In a servo motor's stator, the copper in each slot must be kept from the steel round it.

- The slot, measured from the shaft's axis: radius 51.5 to 73 mm, 12.6 mm wide at the inner end and 24.1 mm at the outer, with corners of 1.4 mm radius. Its mouth toward the bore is 3 mm wide.
- The core is 91 mm long. At each end lies a plastic piece 3 mm thick with the same slots.
- Winding: 1.0 mm enamelled wire on a 400 V supply, laid through the mouth by a needle 2.3 mm wide. Every 0.1 mm of slot width is wanted for copper.
- The wire must not touch the undersides of the tooth tips either.
- After winding, a polyester wedge 10.4 mm wide is pushed in lengthwise between the liner's inner end and the coils, and shuts the mouth.
- Up to 130 °C; the winding is soaked in resin later.
- 72,000 a year.

Film takes the least room from the copper, so I use 0.35 mm polyester faced with aramid paper, folded to the slot's outline in long lengths and cut to size.

It covers the floor, both flanks and the undersides of the tooth tips, where two lips turn inward. The lips stop 3.2 mm apart, just behind the edges of the 3 mm mouth, so the needle does not catch them. That leaves the mouth and 0.1 mm of steel at each edge bare; the wedge lies over both lips and keeps the wire away from there. The outer corners follow the slot's 1.4 mm radius.

The length is 97 mm: the core plus 3 mm at each end. The film therefore runs through the slots of both end pieces, and the path from the wire to the edge of the steel is longer than the film is thick. No fastening is needed, since the coils trap the liner and the resin bonds it.

The part in CadQuery (millimetres):

```python
"""Slot liner. Lines the whole slot, the undersides of the tooth tips too."""

import math
import cadquery as cq

SHEET_T = 0.35
SHEETS = 260
STACK_L = SHEETS * SHEET_T
SLOTS = 12
HALF_PITCH = 180 / SLOTS
TOOTH_W = 14.5
SLOT_TOP = 51.5
SLOT_FLOOR = 73
SLOT_R = 1.4
SLOT_MOUTH = 3  # passes the winding needle, which is 2.3 wide
LINER_T = 0.35
LINER_GAP = SLOT_MOUTH + 0.2  # between its lips, which lie under the tooth tips
FORMER_T = 3
LINER_L = STACK_L + 2 * FORMER_T


def tan(angle):
    return math.tan(math.radians(angle))


def slot_half_width(distance, inset=0.0):
    return distance * tan(HALF_PITCH) - (TOOTH_W / 2 + inset) / math.cos(math.radians(HALF_PITCH))


def slot_outline(inset=0.0):
    """A slot on the x axis, between two teeth with parallel flanks."""
    top, floor = SLOT_TOP + inset, SLOT_FLOOR - inset
    points = [
        (top, -slot_half_width(top, inset)),
        (floor, -slot_half_width(floor, inset)),
        (floor, slot_half_width(floor, inset)),
        (top, slot_half_width(top, inset)),
    ]
    return cq.Sketch().polygon(points + points[:1]).vertices().fillet(SLOT_R - inset).reset()


bore = cq.Workplane("XY").placeSketch(slot_outline(LINER_T)).extrude(LINER_L)
mouth = cq.Workplane("XY").center(SLOT_TOP, 0).rect(SLOT_MOUTH, LINER_GAP).extrude(LINER_L)

liner = (
    cq.Workplane("XY")
    .placeSketch(slot_outline())
    .extrude(LINER_L)
    .cut(bore)
    .cut(mouth)
)

result = liner
```
